A toy's eye shows a picture of 7 by 5 yellow dots. Behind each dot is one small LED, which looks like a bright point in a dark hole. We want each dot evenly lit.

The dots are holes in a black plate, 1.9 mm across at its rear face and 2.5 mm apart, so they cover 16.9 × 11.9 mm. Something is needed across the back of them. A skirt round the plate leaves a space there 23.6 mm square with 4.3 mm corners. The LED board lies 1.5 mm behind the plate, with the LEDs in that gap. As little light as possible should wander sideways from one dot to the next. 100,000 a year, indoors.

Light that enters a thick diffuser spreads sideways and would blur neighbouring dots, so it should be as thin as handling allows. I choose yellow PET film, 0.2 mm thick. That is small beside the 2.5 mm between dots, and it leaves 1.3 mm of the gap for the LEDs.

One piece covers all 35 holes. It is 23.2 mm square with 4.1 mm corners, which leaves 0.2 mm to the skirt all round, so it drops in without buckling. Beyond the outer holes there are at least 3 mm of film, enough to stick it to the plate clear of the light.

A flat shape in film calls for no mould: a steel-rule die cuts it from sheet. Since it is square, it can go in any way round.

The part in build123d (millimetres):

```python
"""Diffuser."""

from build123d import *

DISPLAY = 32
DISPLAY_R = 8.5
FILM_T = 0.2
DIFFUSER_INSET = 4.4


def patch(x0, x1, y0, y1, radius=0):
    with BuildSketch() as s:
        with Locations(((x0 + x1) / 2, (y0 + y1) / 2)):
            RectangleRounded(x1 - x0, y1 - y0, radius) if radius else Rectangle(x1 - x0, y1 - y0)
    return s.sketch


def display_plan(inset):
    half = DISPLAY / 2 - inset
    return patch(-half, half, -half, half, DISPLAY_R - inset)


with BuildPart() as p:
    extrude(display_plan(DIFFUSER_INSET), FILM_T)

result = p.part
```
